- Carries one powered finger and houses its screw drive. 320 a year, four to a hand.
- Datum: knuckle axis, along y; z to the fingertip, +x to the back of the hand.
- Drive, on the z axis: gearhead seats at z = -49, nose 10 x 3.4 mm, clamped on a flat 1.8 mm above. Then an M10 x 1 thrust ring, and a 9 mm bearing that pushes up at z = -35.5. Screw 4 mm.
- Nut: wings 12.6 wide, x = 0.2 to 3.5; an 8 mm fork toward the palm. It sweeps z = -30.4 to -9 and must not tilt.
- Finger: turns on a 5 mm sleeve; 6.4 mm between its cheeks. A 1.5 mm link swings on a 2 mm pin at x = 3, z = 12.
- M2 screws: cover at x = 10.4, z = -13.5; palm, which seats at x = -6.5, at y = ±4.4, z = -33.7. From the back, the finger's circuit board shares the hole at y = 4.4, and a set screw clamps the gearhead's nose.
- Pull 375 N, 1.5 kN in an accident. Next finger 20.7 mm away at the knuckle, but about 17 mm at the gearhead's seat, as the fingers fan out.

Bearing seat, nut guide and knuckle must stay in line under 1.5 kN, so they are one piece. 7075 aluminium is light and strong enough, and hard anodising gives the nut a surface to slide on. But it closes an open bore by 0.03 mm: the link pin's hole would shrink from 2.02 to 1.99 mm, and the 5.02 mm sleeve would press in with 0.05 mm of interference instead of 0.02. So all bores and threads are plugged while the block is anodised, and keep their sizes.

The block is 13 mm wide, just over the nut. The nut's wings run in a 3.4 mm gap between the block's back and two rails 6.65 mm thick, which take the tilt from the off-centre pull. The rails stop at z = -14.5, so the nut can go in over them. The price is that only 2.5 mm of the wings is behind the rails when the finger is fully open.

Between bearing and nut stands a web 3.7 mm thick. It takes the screw's pull, and the palm screws are threaded into it. It also means that the bearing can only go in from below, through the thrust ring's thread. The core of an M10 x 1 thread may be as small as 8.92 mm, which would stop the bearing, so it is bored to 9.1 mm before tapping; the thread's tolerance allows up to 9.15 mm. Only the lowest 3.8 mm, round the gearhead's nose, are bored to 10 mm.

Above z = -11 the block narrows to 6 mm to fit between the finger's cheeks. The sleeve presses there with 1500 / (5 x 6) = 50 MPa. Only 2 mm of metal lies under it, above the nut's channel, so the block's back carries this head. A 1.9 mm slot takes the link.

The model, in FreeCAD:

```python
"""Knuckle block. Its bores and threads are plugged while it is anodised."""

import math

import FreeCAD as App
import Part
from FreeCAD import Vector

BOND = 0.02
BLOCK_W = 13
HEAD_W = 6
RUN = 0.2
LINK_ROOT = (3, 12)
LINK_SLOT = 1.9
LINK_SLOT_LEAN = 35
NUT_T = 7
CLEVIS_W = 8
NUT_WING = 3.3
BLOCK_FRONT, BLOCK_BACK, BLOCK_END, HEAD_START, RAIL_TOP, CHANNEL_FLOOR = -6.5, 8, -49, -11, -14.5, -31.8
MOUNT_Y = 4.4
MOUNT_Z = -33.7
SIDE_SCREW = (10.4, -13.5)
SLEEVE_D = 5
CHANNEL_W = 7.1
RAIL_FACE = NUT_T - NUT_WING - CHANNEL_W / 2
NOSE_D = 10
NOSE_SEAT = 3.8  # the thrust ring's thread starts here
SET_SCREW_Z = 1.8
RING_THREAD_END = 9
RING_CORE = 9.1  # bored before tapping M10 x 1, and lets the bearing through
BEARING_D = 9
BEARING_END = 13.5
SCREW_D = 4


def outline(corners, y=0):
    """A face through corners (x, z) or (x, z, radius)."""
    points = [Vector(c[0], y, c[1]) for c in corners]
    ends, arcs = [], []
    for i, corner in enumerate(corners):
        p = points[i]
        if len(corner) == 2:
            ends.append((p, p))
            arcs.append(None)
            continue
        r = corner[2]
        to_last = (points[i - 1] - p).normalize()
        to_next = (points[(i + 1) % len(points)] - p).normalize()
        half = to_last.getAngle(to_next) / 2
        reach = r / math.tan(half)
        start, end = p + to_last * reach, p + to_next * reach
        middle = p + (to_last + to_next).normalize() * (r / math.sin(half) - r)
        ends.append((start, end))
        arcs.append(Part.Arc(start, middle, end).toShape())
    edges = []
    for i, arc in enumerate(arcs):
        if arc:
            edges.append(arc)
        edges.append(Part.LineSegment(ends[i][1], ends[(i + 1) % len(ends)][0]).toShape())
    return Part.Face(Part.Wire(edges))


def block(x0, x1, y0, y1, z0, z1):
    return Part.makeBox(abs(x1 - x0), abs(y1 - y0), abs(z1 - z0), Vector(min(x0, x1), min(y0, y1), min(z0, z1)))


def rod(d, start, end):
    way = Vector(*end) - Vector(*start)
    return Part.makeCylinder(d / 2, way.Length, Vector(*start), way)


def rod_x(d, at, x0, x1):
    return rod(d, (x0, *at), (x1, *at))


def rod_y(d, at, y0=-30, y1=30):
    return rod(d, (at[0], y0, at[1]), (at[0], y1, at[1]))


def rod_z(d, z0, z1, at=(0, 0)):
    return rod(d, (*at, z0), (*at, z1))


def drive_seat():
    """The bores for the gearhead's nose, the thrust ring (M10 x 1) and the thrust bearing."""
    return [rod_z(NOSE_D, 0, NOSE_SEAT), rod_z(RING_CORE, 0, RING_THREAD_END), rod_z(BEARING_D, 0, BEARING_END)]


guide = CHANNEL_W / 2
side = [(BLOCK_FRONT, BLOCK_END), (BLOCK_BACK, BLOCK_END), (BLOCK_BACK, -17, 1.6), (13.4, -17, 1), (13.4, -10, 3),
        (6.5, -1, 8), (5.8, 14.8, 2.5), (0.8, 14.8, 2.5), (-3.9, 0.5, 5), (-3.9, -4.5, 3.5), (guide, -4.5, 1.6),
        (guide, CHANNEL_FLOOR, 1.6), (RAIL_FACE, CHANNEL_FLOOR, 1.6), (RAIL_FACE, RAIL_TOP, 0.5), (BLOCK_FRONT, RAIL_TOP, 1)]
knuckle = outline(side, -BLOCK_W / 2).extrude(Vector(0, BLOCK_W, 0))

cuts = [block(-10, 20, s * HEAD_W / 2, s * 10, HEAD_START, 20) for s in (-1, 1)]

link_slot = block(-10, 25, -LINK_SLOT / 2, LINK_SLOT / 2, 0, 20)
link_slot.rotate(Vector(0, 0, 0), Vector(0, 1, 0), -LINK_SLOT_LEAN)
cuts.append(link_slot)

cuts.append(block(-10, RAIL_FACE, -CLEVIS_W / 2 - RUN, CLEVIS_W / 2 + RUN, CHANNEL_FLOOR + 1.6, -10))
clevis = block(RAIL_FACE + 1.6 - 10, RAIL_FACE + 1.6, -CLEVIS_W / 2 - RUN, CLEVIS_W / 2 + RUN,
               CHANNEL_FLOOR, CHANNEL_FLOOR + 8)
cuts.append(clevis.makeFillet(1.6, [e for e in clevis.Edges if e.BoundBox.XLength > 1]))

cuts += [bore.translated(Vector(0, 0, BLOCK_END)) for bore in drive_seat()]
cuts.append(rod_x(2, (0, BLOCK_END + SET_SCREW_Z), 0, 10))
cuts.append(rod_z(SCREW_D + 0.3, BLOCK_END, CHANNEL_FLOOR + 1))
cuts += [rod_y(SLEEVE_D, (0, 0)), rod_y(2 + BOND, LINK_ROOT), rod_y(2, SIDE_SCREW)]
cuts += [rod_x(2, (y, MOUNT_Z), -10, 10) for y in (-MOUNT_Y, MOUNT_Y)]

for tool in cuts:
    knuckle = knuckle.cut(tool)

result = knuckle.removeSplitter()
Part.show(result)
```
